A robot's shoulder must stop at ±183°, more than a full turn in all. A loose part between base and arm makes this possible: the arm pushes it along until it meets a buffer.

Radii are from the joint's axis, heights from the floor of the base's groove:
- Groove: mid radius 76.5 mm, 10.4 mm wide, 12 mm deep. A flange of 73.5 mm radius lies on the base's top and covers the groove's inner edge.
- Buffers in the groove, 10 mm high, have hollow ends of 5 mm radius, centred 68° to each side of the middle. In a crash one shortens by up to 20° and must not climb out.
- Arm: its underside is at 14 mm. In it runs a way of mid radius 79 mm, 10.6 mm wide, with its roof at 26.5 mm. The way's round ends are centred at ±164.4°; a lug fills the rest.
- Crash force: up to 12 kN.
- It slides in grease. 600 a year.

The lower half has to run in the groove and the upper half in the arm's way, 2.5 mm further out. So the block has two curved bars, one on the other, milled from C45 flat bar in two set-ups.

The tongue is 10 mm wide and 11.5 mm high. Its inner edge reaches under the flange, which keeps the dog from lifting out. The head is 9 mm wide and clears the flange by 1 mm.

To stop at ±183°, the half angles of tongue and head must add up to 50°. I give the tongue 12° and the head 38°. The head then reaches 26° past the tongue at each end and covers the buffer over the whole 20° that it can be crushed.

A neck 7 mm wide joins the two. Over at least 32 mm of length, 12 kN shears it at about 54 MPa, which C45 bears easily.

The model, in build123d:

```python
"""Stop dog."""

from types import SimpleNamespace
from build123d import *

STOP_W = 9
STOP_H = 26
STOP_GAP = 0.5
TONGUE_W = 10
STOP_SUNK = 12
DOG = SimpleNamespace(r=79, seat_r=76.5, half=38, tongue=12, buffer=60, past=3, travel=56)  # it slides in grease, which allows more than a full turn


def arc_slot(r, half, wide, place=Pos()):
    """A round-ended arc about the place's axis, with its middle on +x and its end centres half degrees to each side."""
    with BuildSketch(Plane(place)) as slot:
        SlotArc(Edge.make_circle(r, start_angle=-half, end_angle=half), wide)
    return slot.sketch


stop = DOG

head, tongue = arc_slot(stop.r, stop.half, STOP_W, Pos(0, 0, STOP_H)), arc_slot(stop.seat_r, stop.tongue, TONGUE_W)
with BuildPart() as block:
    extrude(tongue, STOP_H, (0, 0, 1))
    extrude(head, STOP_H, (0, 0, -1), mode=Mode.INTERSECT)  # the neck between them
    extrude(tongue, STOP_SUNK - STOP_GAP, (0, 0, 1))
    extrude(head, STOP_H - STOP_SUNK - STOP_GAP, (0, 0, -1))

result = block.part
```
